This pulley turns the lifting rope of a leg exercise machine from the drum down to the weight arm. The rope is 5 mm steel coated to 6 mm and must run with its centre 49 mm from the axis. The pulley turns on a 6203 ball bearing, 40 mm outside and 12 mm wide, centred on the rope's plane and kept in by a 40 mm bore circlip. A guard plate stands 14 mm from that plane on one side, and its hood passes 57 mm from the axis. Each repetition runs the rope back and forth, 1,000 times a day. The rope's two runs load the pulley with 2.9 kN at 100 kg of plates, and with 4.5 kN at the 160 kg that fill the weight arm's sleeve. Production is 600 a year.

A plastic wheel is kind to the rope's coat and runs quietly. I choose PA6 and turn it from bar, since a mould would not pay at 600 a year. With the sleeve full, the rope pulls with 2,300 N and presses on the groove with about 2 x 2,300 N / (98 x 6 mm) = 7.8 MPa, which PA6 carries easily.

The groove has a round floor at 46 mm radius, so the 6 mm rope runs at 49 mm. It is 8 mm wide and 8 mm deep, which sinks the whole rope below the rim. With 7 mm of wall on each side the pulley is 22 mm wide and clears the guard plate by 3 mm. The 108 mm outside leaves 3 mm to the hood where it is nearest, too little for the rope to pass there.

The bearing presses in from one side against a lip with a 30 mm opening, and a circlip groove closes the other side. The guard side has a shallow 76 mm recess.

CAD program (OpenSCAD, mm):

```openscad
// Pulley.

$fn = 192;

NYLON_FIT = 0.08;
PULLEY_D = 108;
PULLEY_W = 22;
PULLEY_PITCH = 49;
PULLEY_RECESS = 76;
PULLEY_WEB = 19.5;
PULLEY_GROOVE = 8;
PULLEY_LIP = 30;  // lip
SMALL_D = 40;
SMALL_W = 12;
CLIP_D = 42.5;
CLIP_SLOT = 1.85;
ROPE_D = 6;
CHAMFER = 1;

// Half sections: x is the radius, y is the height along the axle.
module rod(d, z0, z1) {
    translate([0, z0])
        square([d / 2, z1 - z0]);
}

module slot(length, d) {
    hull()
        for (side = [-1, 1])
            translate([side * (length - d) / 2, 0])
                circle(d = d);
}

module groove() {
    translate([PULLEY_PITCH + 10, 0])
        slot(20 + ROPE_D, PULLEY_GROOVE);
}

module wheel() {
    rotate_extrude()
        difference() {
            hull() {
                rod(PULLEY_D, -PULLEY_W / 2 + CHAMFER, PULLEY_W / 2 - CHAMFER);
                rod(PULLEY_D - 2 * CHAMFER, -PULLEY_W / 2, PULLEY_W / 2);
            }
            groove();
            rod(PULLEY_RECESS, PULLEY_WEB - PULLEY_W / 2, PULLEY_W);
            rod(SMALL_D - NYLON_FIT, -PULLEY_W, SMALL_W / 2);
            rod(CLIP_D, -SMALL_W / 2 - CLIP_SLOT, -SMALL_W / 2);
            rod(PULLEY_LIP, -PULLEY_W, PULLEY_W);
        }
}

wheel();
```
